A linear axis lying flat indoors needs a roof. Parts over 5 mm falling straight down must miss its screw and rails, which reach x ±45.5 mm; the side walls start at x ±58, with their tops at z 48. Measure x from the screw, y from the motor's mounting face, z from the bed.

- **Carriage:** sweeps y 29.5 to 707.5. Top z 68 to x ±36, falling to 65 at ±48.5; a grease nipple reaches 69.5 at x 11; ledges at z 59.5 lead to wings from ±56. Keep 1 mm clear.
- **Tooling plate:** underside z 78. It stays on; for greasing, the roof slides out lengthwise.
- **Seats:** z 69.5, x ±19 to ±30, at y 0 to 26 and 708 to 734. M4 threads at x ±25, y 20 and 712.5.
- **Ends:** faces at y −0.5 and 720.5, tops at z 73.5, sloping down 13° beyond x ±33.5. The far one unscrews, to let the roof out.

Nobody leans on it. 1,500 a year.

The carriage passes under the roof and up both sides, so only the ends can hold it, with 682 mm free between the seats. It must also slide out lengthwise. One constant section does both: a 6063-T6 extrusion, sawn to 720 mm, drilled, countersunk and anodised.

At 110 mm wide it clears each wing by 1 mm and reaches 9.5 mm past the rails, so a part falling straight down misses them and the screw. Seen from above, a 3 mm slot stays beside each wall. It doesn't keep out every 5 mm part: the walls' tops lie 13 mm below the skirts, and a part that strikes a wall's inner edge can tip in. Its outside follows the slopes of the end pieces.

The roof is 2.5 mm thick. Skirts 5 mm thick reach down to z 61, 1.5 mm above the carriage's ledges, and give most of the stiffness. Under its own weight it sags about 5 × 0.0095 N/mm × 682⁴ / (384 × 70,000 × 3,460 mm⁴) = 0.11 mm, out of 1.5 mm above the carriage.

Two inside ribs make the roof 4 mm thick along the screw lines. The countersinks are 2.25 mm deep and would leave only 0.25 mm of plain roof.

CAD program (FreeCAD, mm):

```python
"""Cover."""

from math import radians, tan
import FreeCAD as App
import Part
from FreeCAD import Vector

stroke = 500
base_length = stroke + 215
end_gap = 0.5  # from the near end piece to the motor's mounting face, and at each end of the cover
base_y1 = base_length - end_gap
base_half = 67.5
roof_z = 73.5
die_r = 0.5
side_z, shoulder_angle = 44, 60
ridge_x, roof_angle = 33.5, 13
ridge_r, eave_r = 15, 4
shoulder_slope, roof_slope = tan(radians(shoulder_angle)), tan(radians(roof_angle))
eave_x = (side_z + base_half * shoulder_slope - roof_z - ridge_x * roof_slope) / (shoulder_slope - roof_slope)
eave_z = roof_z - (eave_x - ridge_x) * roof_slope
cover_half = 55
cover_skirt_z = 61
cover_lap = 6
cover_length = base_length + cover_lap - 2 * end_gap
cover_wall, cover_skirt, cover_rib_z, cover_rib_half = 2.5, 5, 69.5, 5  # its underside
cover_screw_x, cover_screw_ys = 25, (20, base_y1 - 2)
METRIC = {3: (0.5, 3.4, 6), 4: (0.7, 4.5, 7.5), 5: (0.8, 5.5, 9.5), 6: (1, 6.6, 11)}
SUNK_HEAD = {4: (9, 2.5), 5: (11.2, 3)}  # ISO 10642: head, key


def both_sides(half):
    """A whole outline from the corners of its right half."""
    return [*half, *[(-x, z) for x, z in reversed(half)]]


def shoulder_z(x):
    return side_z + (base_half - x) * shoulder_slope


def corners_at(shape, x, z):
    """The two lengthwise edges of a symmetric shape at -x and x."""
    return [e for e in shape.Edges
            if abs(abs(e.CenterOfMass.x) - x) < 0.01 and abs(e.CenterOfMass.z - z) < 0.01]


def hole(d, depth, top):
    """A hole down from top."""
    return Part.makeCylinder(d / 2, depth, top - Vector(0, 0, depth))


def countersunk(d, depth, top):
    """A hole for an ISO 10642 screw."""
    clearance, head = METRIC[d][1], SUNK_HEAD[d][0]
    sink = (head - clearance) / 2
    cone = Part.makeCone(clearance / 2, head / 2, sink, top - Vector(0, 0, sink))
    return hole(clearance, depth, top).fuse(cone)


inner_x, inner_top = cover_half - cover_skirt, roof_z - cover_wall
rib_in, rib_out, flank = cover_screw_x - cover_rib_half, cover_screw_x + cover_rib_half, inner_top - cover_rib_z
inner_eave = (inner_x, inner_top - (inner_x - ridge_x) * roof_slope)

section = [Vector(x, 0, z) for x, z in both_sides([
    (rib_in - flank, inner_top), (rib_in, cover_rib_z), (rib_out, cover_rib_z), (rib_out + flank, inner_top), (ridge_x, inner_top),
    inner_eave, (inner_x, cover_skirt_z), (cover_half, cover_skirt_z), (cover_half, shoulder_z(cover_half)),
    (eave_x, eave_z), (ridge_x, roof_z)])]
cover = Part.Face(Part.makePolygon(section + section[:1])).extrude(Vector(0, cover_length, 0))
cover = cover.makeFillet(ridge_r, corners_at(cover, ridge_x, roof_z))
cover = cover.makeFillet(eave_r, corners_at(cover, eave_x, eave_z))
cover = cover.makeFillet(eave_r - cover_wall, corners_at(cover, *inner_eave))
cover = cover.makeFillet(die_r, corners_at(cover, cover_half, cover_skirt_z) + corners_at(cover, inner_x, cover_skirt_z))

for side in (1, -1):
    for y in cover_screw_ys:
        cover = cover.cut(countersunk(4, roof_z - cover_rib_z, Vector(side * cover_screw_x, y, roof_z)))

result = cover.removeSplitter()
Part.show(result)
```
